Inside a refuelling adapter, a spring-loaded valve disc needs something to steer its stem, back its spring and stop its travel. Heights are from the adapter's mounting face, plus inboard.

- Body: three tabs 120° apart, 6.6 wide, reaching in to 37.5 mm radius, from +3.3 to +6.7. The bore round them is 84.2 mm; below −2.2 it narrows, to 74.4 mm at −5.9.
- Stem: 12.3 mm, parallel up to +51.5 when shut.
- Disc: 73.2 mm across, its top at −3 when shut; stop it at +34.2.
- Spring: 31 mm outside, 26.2 inside, its upper end at +54.3; 53 N shut, 130 N open.
- Jet on the open disc: 360 N inboard, spring's share included.
- Fuel must pass freely between body and disc.
- Fits and comes out by hand, with no loose fastener.
- Fuel, −54 to +71 °C; 2,000 a year.

Three arms leave the flow open and rest evenly on three tabs. Hub, arms and feet are one investment casting in 316 stainless, with only the bore reamed.

The bore is 12.5 mm, for 0.2 mm of play. A boss carries it down inside the spring to +36.5, so 15 mm of stem is held when shut, and the stopped disc still clears the boss by 2.3 mm. A groove under the hub centres the spring with 0.3 mm round it.

The legs are 6.35 mm wide and clear the centred disc by at least 0.7 mm. A step inside each bend, at +34.2, stops the disc's rim.

Each foot has a 7.2 mm notch for its tab, between a heel and a toe 1.5 mm high. Pushed down, the toes pass under the tabs; after a twist the spring lifts the notches home. The heel's ramp guides a foot that was turned too far.

CAD program (FreeCAD, mm):

```python
"""Guide."""

import FreeCAD as App
import Part
from FreeCAD import Vector
from math import cos, hypot, radians, sin, tan

SPIGOT_R = 44.45
TAB_Z = 3.3
LEAD = 20
HUB_R, HUB_TOP, HUB_Z, HUB_BORE = 17, 57.3, 51, 12.5
GUIDE_BOSS_R, GUIDE_BOSS_Z = 8, 36.5
POCKET_IN, POCKET_R, POCKET_DEPTH = 12.3, 15.8, 3.3  # seat of the spring
ARM_W, ARM_R, ARM_SLOPE, ARM_BLEND = 6.35, 17.3, 37, 7
FLARE_R, FLARE, FLARE_BLEND, GUIDE_EDGE = 22, 30, 3, 1.2
STEP_R, STEP_Z = 31.7, 34.2
LEG_R, LEG_IN, LEG_DRAFT, LEG_ANGLE = 41.55, 37.6, 0.3, 12
TOE_ANGLE, TOE_H, NOTCH_W, FOOT_EDGE = -9.5, 1.5, 7.2, 0.6
HEEL_RAMP = 1.4  # twisted as far as the leg and let go, the guide slides back into its notches
CAST_FILLET = 0.6

ORIGIN, AXIS = Vector(0, 0, 0), Vector(0, 0, 1)


def radius_of(shape):
    return hypot(shape.CenterOfMass.x, shape.CenterOfMass.y)


def lines(*points):
    """Edges through points given as radius and height."""
    return Part.makePolygon([Vector(r, 0, z) for r, z in points]).Edges


def arc(start, centre, end):
    """The short arc between two points given as radius and height."""
    start, centre, end = [Vector(r, 0, z) for r, z in (start, centre, end)]
    outward = ((start + end) * 0.5 - centre).normalize()
    return [Part.Arc(start, centre + outward * (start - centre).Length, end).toShape()]


def turned(edges, seam):
    """A full turn of the profile, with the seam of its faces at the given angle."""
    solid = Part.Face(Part.Wire(edges)).revolve(ORIGIN, AXIS, 360)
    return solid.rotated(ORIGIN, AXIS, seam)


def is_upright(face):
    u0, u1, v0, v1 = face.ParameterRange
    return abs(face.normalAt((u0 + u1) / 2, (v0 + v1) / 2).z) < 0.01


def guide_room():
    """The room under the arms, with the poppet's stop, the spring's seat and the stem's bore."""
    pocket, knee = HUB_Z + POCKET_DEPTH, HUB_Z - (STEP_R - ARM_R) * tan(radians(ARM_SLOPE))
    shoulder = pocket - CAST_FILLET
    pocket_out, pocket_in = POCKET_R - CAST_FILLET, POCKET_IN + CAST_FILLET
    boss_out, boss_low = GUIDE_BOSS_R + GUIDE_EDGE, HUB_Z - GUIDE_EDGE
    edges = (
        lines((0, 0), (LEG_IN, 0), (LEG_IN, TAB_Z + TOE_H), (LEG_IN - LEG_DRAFT, STEP_Z),
              (STEP_R, STEP_Z), (STEP_R, knee), (ARM_R, HUB_Z), (POCKET_R, HUB_Z),
              (POCKET_R, shoulder))
        + arc((POCKET_R, shoulder), (pocket_out, shoulder), (pocket_out, pocket))
        + lines((pocket_out, pocket), (pocket_in, pocket))
        + arc((pocket_in, pocket), (pocket_in, shoulder), (POCKET_IN, shoulder))
        + lines((POCKET_IN, shoulder), (POCKET_IN, HUB_Z), (boss_out, HUB_Z))
        + arc((boss_out, HUB_Z), (boss_out, boss_low), (GUIDE_BOSS_R, boss_low))
        + lines((GUIDE_BOSS_R, boss_low), (GUIDE_BOSS_R, GUIDE_BOSS_Z),
                (HUB_BORE / 2, GUIDE_BOSS_Z), (HUB_BORE / 2, HUB_TOP), (0, HUB_TOP), (0, 0))
    )
    return turned(edges, LEG_ANGLE + 60)


slope, half, room = tan(radians(ARM_SLOPE)), ARM_W / 2, guide_room()
outer, top, notch = LEG_R - 0.1, TAB_Z + TOE_H, NOTCH_W / 2

foot = Part.Face(Part.Wire(lines(
    (LEG_IN, 0), (outer, 0), (outer, top - FOOT_EDGE), (outer - FOOT_EDGE, top),
    (LEG_IN + TOE_H * tan(radians(LEAD)), top), (LEG_IN, TAB_Z), (LEG_IN, 0),
)))
foot = foot.revolve(ORIGIN, AXIS, LEG_ANGLE - TOE_ANGLE).rotated(ORIGIN, AXIS, TOE_ANGLE)
gap = Part.makePolygon([
    Vector(0, -notch, TAB_Z), Vector(0, notch, TAB_Z), Vector(0, notch + HEEL_RAMP, top),
    Vector(0, -notch, top), Vector(0, -notch, TAB_Z),
])
foot = foot.cut(Part.Face(gap).extrude(Vector(LEG_R, 0, 0)))

# hub and three flared arms with round ends
flare = (FLARE_R - HUB_R / 2) * tan(radians(FLARE)) + half
end = LEG_R - half
arm_sides = Part.makePolygon([
    Vector(end, half, 0), Vector(FLARE_R, half, 0), Vector(HUB_R / 2, flare, 0),
    Vector(HUB_R / 2, -flare, 0), Vector(FLARE_R, -half, 0), Vector(end, -half, 0),
])
arm_end = Part.Arc(Vector(end, -half, 0), Vector(LEG_R, 0, 0), Vector(end, half, 0)).toShape()
arm = Part.Face(Part.Wire(arm_sides.Edges + [arm_end])).extrude(Vector(0, 0, HUB_TOP + 1))

guide = Part.makeCylinder(HUB_R, HUB_TOP + 1)
guide = guide.multiFuse(
    [arm.rotated(ORIGIN, AXIS, LEG_ANGLE + angle) for angle in (0, 120, 240)]
).removeSplitter()
corners = [e for e in guide.Edges if e.BoundBox.ZLength > 1 and radius_of(e) < STEP_R]
guide = guide.makeFillet(FLARE_BLEND, corners)

blend = ARM_BLEND * tan(radians(ARM_SLOPE / 2))  # from the crown's corner to the ends of its arc
arc_in = (ARM_R - blend, HUB_TOP)
arc_out = (ARM_R + blend * cos(radians(ARM_SLOPE)), HUB_TOP - blend * sin(radians(ARM_SLOPE)))
above = HUB_TOP + 2

# the crown is cut in two steps: the seam over the arms lies between them, that over the hub in an arm
over_arms = turned(
    lines(arc_out, (SPIGOT_R, HUB_TOP - (SPIGOT_R - ARM_R) * slope), (SPIGOT_R, above),
          (arc_out[0], above), arc_out),
    LEG_ANGLE + 60,
)
over_hub = turned(
    lines(arc_out, (arc_out[0], above), (0, above), (0, HUB_TOP), arc_in)
    + arc(arc_in, (ARM_R - blend, HUB_TOP - ARM_BLEND), arc_out),
    LEG_ANGLE,
)
guide = guide.cut(over_arms).cut(over_hub)

sides = [f for f in guide.Faces if is_upright(f)]
guide = guide.makeFillet(GUIDE_EDGE, [e for f in sides for e in f.Edges if e.BoundBox.ZMin > 1])
guide = guide.cut(room)
guide = guide.multiFuse(
    [foot.rotated(ORIGIN, AXIS, angle) for angle in (0, 120, 240)]
).removeSplitter()

result = guide
Part.show(result)
```
